A forklift's steered drive hangs in a flat, milled carrier 30 mm thick, which three M16 screws hold down on a welded chassis plate. The plate is 25 thick and won't be flat after welding, yet it mustn't bend the carrier, because the carrier keeps the steering gears in line. Design what goes between the two at each screw. From the steering axis the screws stand at (-150, 130), (150, 130) and (0, -270). The carrier's edge is 25 from each screw's centre, and its holes are 17.5 wide. The drive wheel pushes the carrier up with as much as 10 kN, shared about equally by the screws. Yearly need: 90.

On three small seats the carrier can't rock, whatever the plate does, so each screw gets a ring of its own, welded to the chassis plate. The ring is laser cut from 5 mm S235.

Rings alone aren't enough: each takes the slope of the plate under it. A slope of 1 in 200 leaves a gap of 0.22 across the ring's 44, and the screw would close it by bending the carrier. So after welding, the chassis is set up level by the three tops, and these are milled in one plane, with up to 0.5 taken off. The 4.5 or more that is left holds the carrier clear of the plate everywhere else, so a bulge between the screws doesn't touch it. The model shows the ring as it is cut, 5 thick, with the 0.5 for milling still on it.

The outside diameter is 44: with 25 from the screw to the carrier's edge, the ring stays 3 inside that edge and is fully covered. The bore of 18 passes the M16 screw freely. That leaves π/4 x (44² - 18²) = 1,266 mm² right round the screw, so once the tops are milled, the clamping force goes straight down through the ring and doesn't bend the carrier. The wheel's upward push, about 3.3 kN a screw, only relieves that clamping.

The model, in FreeCAD:

```python
"""Carrier pad."""

import FreeCAD as App
import Part
from FreeCAD import Vector

PAD_T = 5  # as cut; after welding, the three tops are milled in one plane, with up to 0.5 taken off

outside = 44
inside = 18
length = PAD_T

pad = Part.makeCylinder(outside / 2, length)
bore = Part.makeCylinder(inside / 2, length)

result = pad.cut(bore)
Part.show(result)
```
